Three cables join a mobile robot's chassis to the box on top at a plug coupler in the box's side wall. This part holds the coupler up where a hand can reach all its plugs.

Datum: top of the steel sill, at its inner edge, below the coupler's middle; x outward, z up, in mm.

- Sill: 40 wide (x 0 to 40), a permanent joint allowed.
- Coupler: 90 g, 72 wide, 36 high, 26 deep. Its back lies at x = 9; its two 4.5 mm holes are at z = 70 and z = 118.
- Plugs enter from above and below.
- Roller shafts end at x = -3; cables run from x = 45 outward.
- A hand may knock it with 50 N at the top.
- Indoors. 500 a year.

The job is two threaded holes at the right height, so a length of flat bar is enough: 16 x 6 mm S235, sawn to 124 mm and welded upright on the sill. Folding a bracket would add work and no function.

It stands from x = 3 to x = 9, so its outer face is the coupler's mounting plane and its inner face stays 6 mm from the roller shafts.

Both holes are tapped M4 right through; 6 mm gives eight turns of thread, so no nuts are needed behind, where nobody can reach. The bar ends 6 mm above the upper hole.

A 50 N knock at the bar's top bends the foot by 50 x 124 = 6,200 N mm; 6,200 / 96 = 65 MPa is safe. The narrow bar leaves the coupler's plugs free above and below. It is painted with its frame.

The model, in OpenSCAD:

```openscad
// Coupler post. Origin: the middle of its foot, which is x = 6 on the sill. Here x points inward, so the coupler's side is -x.

$fn = 96;

eps = 0.01;
EAR = 6; // from a module's case to its fixing holes
BOX_Z = 242;
TUBE = 30;
COUPLER = [72, 36, 26];
COUPLER_AT = [55, 366];
COUPLER_POST = [6, 16];
ADAPTER_TOP = BOX_Z + TUBE;
SCREW_D = 4;

// The two fixing holes of a bought module.
function module_holes(size, centre = [0, 0]) =
    [for (s = [1, -1]) centre + [0, s * (size[1] / 2 + EAR)]];

COUPLER_SCREWS = module_holes(COUPLER, COUPLER_AT);

module post() {
    height = COUPLER_SCREWS[0][1] + EAR - ADAPTER_TOP;

    difference() {
        translate([-COUPLER_POST[0] / 2, -COUPLER_POST[1] / 2, 0])
            cube([COUPLER_POST[0], COUPLER_POST[1], height]);

        for (p = COUPLER_SCREWS)
            translate([0, 0, p[1] - ADAPTER_TOP])
                rotate([0, 90, 0])
                    cylinder(d = SCREW_D, h = COUPLER_POST[0] + 2 * eps, center = true);
    }
}

post();
```
